Two of these line the hub of a rubber caster wheel, one from each side, and let it turn on a fixed steel tube of 10 mm diameter. The hub has a 12.7 mm bore and is 20.7 mm wide, and the fork legs beside it stand 24 mm apart. Each bush carries 172 N radially under the standing load, takes side thrust against the leg, and must hold in the rubber by its own fit. The wheel needs 0.4 to 1 mm of side float in all. Nobody will ever oil it, and mop water gets in. One million a year are needed.

Running dry on steel, with water about, suits acetal, and a million a year suits injection moulding. At 172 N the mean pressure is only 172 / (10 x 10.7) = 1.6 MPa.

The body is 13.5 mm across, 0.8 mm over the hub's bore, so the rubber holds it. It is 9.5 mm long, which leaves a 1.7 mm gap between the two bushes and keeps them from meeting before their flanges seat. A 0.7 mm chamfer leads it in.

The flange is 16 mm across and 1.2 mm thick. Two of them bring the hub to 23.1 mm, which gives 0.9 mm of float between the legs. The bore is 10.3 mm at the flange, with room for the squeeze of the press fit. Body and bore have half a degree of draft, and the wall stays near 1.5 mm throughout, so it cools evenly. A 0.5 mm radius relieves the corner under the flange.

The part in CadQuery (millimetres):

```python
"""Bush."""

import cadquery as cq

SPACER_D = 10
BUSH_D = 13.5
BUSH_L = 9.5
BUSH_CHAMFER = 0.7
BUSH_DRAFT = 0.5
FLANGE_D = 16
FLANGE_T = 1.2
BUSH_ROOT_R = 0.5
BUSH_PLAY = 0.3

flange = cq.Workplane("XY").circle(FLANGE_D / 2).extrude(FLANGE_T)
barrel = cq.Workplane("XY").circle(BUSH_D / 2).extrude(-BUSH_L, taper=BUSH_DRAFT)
bore = (
    cq.Workplane("XY")
    .workplane(offset=FLANGE_T)
    .circle((SPACER_D + BUSH_PLAY) / 2)
    .extrude(-BUSH_L - FLANGE_T, taper=-BUSH_DRAFT)
)

# the root circle is the second smallest, after the drafted end of the barrel
bush = (
    flange.union(barrel)
    .edges(cq.selectors.RadiusNthSelector(1))
    .fillet(BUSH_ROOT_R)
    .faces("<Z")
    .edges()
    .chamfer(BUSH_CHAMFER)
    .cut(bore)
)

result = bush
```
